This panel closes the back of a bench instrument's steel housing and carries its sockets. 300 are needed a year.

Positions count from the middle of the bottom edge, x to the right as seen from the front.
- The housing's opening is 317 wide and 103.5 high, with upper corners of R16.5. The panel is welded into it, flush with its end.
- Mains inlet, IEC 60320 C14, at (120, 50): it snaps into a cut-out of 27.5 x 32 in a 1.5 mm wall.
- 9-pin D-sub socket at (−110, 50): cut-out 19 x 10.5, two 4-40 jack screws 25 apart.
- Three M4 earth terminals inside, at (70, 50), (20, 50) and (−30, 50).
- Warm air collects under the housing's top. It enters through 1,300 mm² of slots in the floor and needs about as much outlet, high up.
- No opening may admit a 12 mm test finger.
- Indoor use, some solvent vapour.

The inlet's snaps settle the thickness: 1.5 mm. Mild steel DC01 welds readily to the housing and is powder coated with it.

The panel stays flat, so laser cutting does everything. Its outline is 316.8 x 103.4 with R16.4 corners, which leaves a 0.1 mm seam for the weld at the sides and top.

Fifteen upright slots of 3 x 30 stand 12 mm apart, centred 82 mm up. They end 6.4 mm below the top edge, close to where the warm air gathers. Each opens 88 mm², so together they give 1,320 mm², as much as the floor lets in. At 3 mm wide they stop the test finger, and 9 mm of steel remains between them.

The jack screws get 3.2 mm holes. The earth terminals need none: weld studs go on the inner face, which is left plain there and masked from the coating.

The part in CadQuery (millimetres):

```python
"""Rear panel."""

import cadquery as cq

STEEL = 1.5
SEAM = 0.1
BASE_W = 320
BASE_H = 105
SHOULDER_R = 18
VENT_W = 3
VENT_L = 30
INLET_AT, INLET_CUT = (120, 50), (27.5, 32)  # IEC 60320 C14 with fuse drawer
DATA_AT, DATA_CUT, DATA_PITCH = (-110, 50), (19, 10.5), 25  # IEC 60807-3 D-sub 9
GRILLE_PITCH = 12
GRILLE_SLOTS = 15
OUTLET_H = 82


def arch(inset):
    """The shell's section, so far inside its skin."""
    width, height = BASE_W - 2 * inset, BASE_H - inset
    return (
        cq.Sketch()
        .push([(0, height / 2)])
        .rect(width, height)
        .reset()
        .vertices(">Y")
        .fillet(SHOULDER_R - inset)
    )


inlet = cq.Workplane("XY").center(*INLET_AT).rect(*INLET_CUT).extrude(STEEL).edges("|Z").fillet(1)
data = cq.Workplane("XY").center(*DATA_AT).rect(*DATA_CUT).extrude(STEEL).edges("|Z").fillet(2)

panel = (
    cq.Workplane("XY")
    .placeSketch(arch(STEEL + SEAM))
    .extrude(STEEL)
    .cut(inlet)
    .cut(data)
    .faces(">Z")
    .workplane(origin=(*DATA_AT, 0))
    .rarray(DATA_PITCH, 1, 2, 1)
    .hole(2 * 1.6)
    .faces(">Z")
    .workplane(origin=(0, OUTLET_H, 0))
    .rarray(GRILLE_PITCH, 1, GRILLE_SLOTS, 1)
    .slot2D(VENT_L, VENT_W, 90)
    .cutThruAll()
)

result = panel
```
